Where a hip belt closes over the belly, a small pad keeps the strap off the wearer. This part is the filling of that pad, between a cloth shell and a lining. Datum: the middle of the belly, on the strap's centre line.

- The strap is 38 mm wide and drawn to 100 N. It is sewn to the pad over 84 mm in the middle and slides on both sides of that.
- Two strap keepers, 12 mm wide and 67 mm high, are sewn on 53 mm to each side.
- Edge tape covers 7 mm of the pad all round. The keepers must stay clear of it.
- The ends of the belt's hip wings stand 65 to 205 mm from the middle, depending on the wearer. On slim wearers they must slide over the pad's ends.
- The wearer folds over it when stooping.
- 300 a year.

The keepers set the height. They are 67 mm high, and the tape takes 7 mm at each edge, so the core is 92 mm high and leaves 78 mm for them.

It is 184 mm long. That puts 33 mm beyond each keeper, so the sliding strap stays padded there. On the slimmest wearer the wings come to 65 mm from the middle and lap the pad by 27 mm. It is therefore thin, 5 mm, and its corners are rounded at 20 and 25 mm so that they slip under the wings and don't poke the belly in a stoop.

EVA foam bends with the body and takes up little sweat. A plain outline without holes needs only a short steel-rule die, which is cheap enough for 300 a year.

The model, in CadQuery:

```python
"""Front pad core. Its origin, the middle of the pad, lies 2 mm above the strap's centre line; y points to the wearer's head."""

import math
import cadquery as cq

CLOTH, LINING = 0.5, 0.3  # 600D polyester shell; lining of 210D polyester or mesh
COVERS = CLOTH + LINING
TAPE = 0.4  # edge binding; what crosses a bound edge lies this far above the shell
BELT_FOAM = 5
BELT_DEPTH = 264
BELT_ROWS = [(0, 0), (122, 0, 40), (182, -70, 110), (182, -138, 70), (116, -BELT_DEPTH, 64), (0, -BELT_DEPTH)]
FRONT_PAD_HALF = [(92, -46, 20), (92, 46, 25)]
ON_BELT = BELT_FOAM + COVERS + TAPE

# The fold at each end of the pad, where it follows the inside of the belt toward the wearer
(side_x, side_y, _), (front_x, front_y, fold_radius) = BELT_ROWS[3:5]
fold_angle = math.atan2(side_y - front_y, side_x - front_x)
corner = front_x - (ON_BELT + TAPE) / math.sin(fold_angle)
fold_start = corner - fold_radius * math.tan(fold_angle / 2)
inner_radius = fold_radius + LINING
middle_radius = inner_radius + BELT_FOAM / 2

# The foam is cut flat; its pattern is measured along the middle of the layer
(half_length, bottom, bottom_radius), (_, top, top_radius) = FRONT_PAD_HALF
pattern_end = fold_start + (half_length - fold_start) * middle_radius / fold_radius


def rolled_corner(v, radius, first, last):
    """A round corner of the pattern, centred at height v, as seen from above on the inner face of the fold."""
    spots = []
    for k in range(13):
        angle = first + (last - first) * k / 12
        u = pattern_end - radius + radius * math.cos(angle)
        x = fold_start + inner_radius * math.sin((u - fold_start) / middle_radius)
        spots.append((x, v + radius * math.sin(angle)))
    return spots


# Flat middle, with the beginning of the upper round corners
middle = (
    cq.Workplane("XY", origin=(0, (bottom + top) / 2, LINING))
    .rect(2 * pattern_end, top - bottom)
    .extrude(BELT_FOAM)
    .edges("|Z and >Y").fillet(top_radius)
    .edges("|Z and <Y").fillet(bottom_radius)
    .intersect(cq.Workplane("XY").box(2 * fold_start, 4 * top, 8 * BELT_FOAM))
)

# Curved end: the inner face is trimmed on its cylinder, then thickened
lower = rolled_corner(bottom + bottom_radius, bottom_radius, -math.pi / 2, 0)
upper = rolled_corner(
    top - top_radius, top_radius, 0, math.acos((fold_start - pattern_end + top_radius) / top_radius)
)
outline = (
    cq.Workplane("XY", origin=(0, 0, -fold_radius))
    .moveTo(fold_start, bottom)
    .lineTo(*lower[0])
    .spline(lower[1:], includeCurrent=True)
    .lineTo(*upper[0])
    .spline(upper[1:], includeCurrent=True)
    .close()
    .extrude(2 * fold_radius)
)
inner_face = (
    cq.Workplane("XZ", origin=(fold_start, 0, -fold_radius))
    .circle(inner_radius)
    .extrude(2 * top, both=True)
    .intersect(outline)
    .faces("%CYLINDER")
    .val()
)
end = cq.Workplane(obj=inner_face.thicken(BELT_FOAM))

result = middle.union(end, clean=False).union(end.mirror("YZ"), clean=False)
```
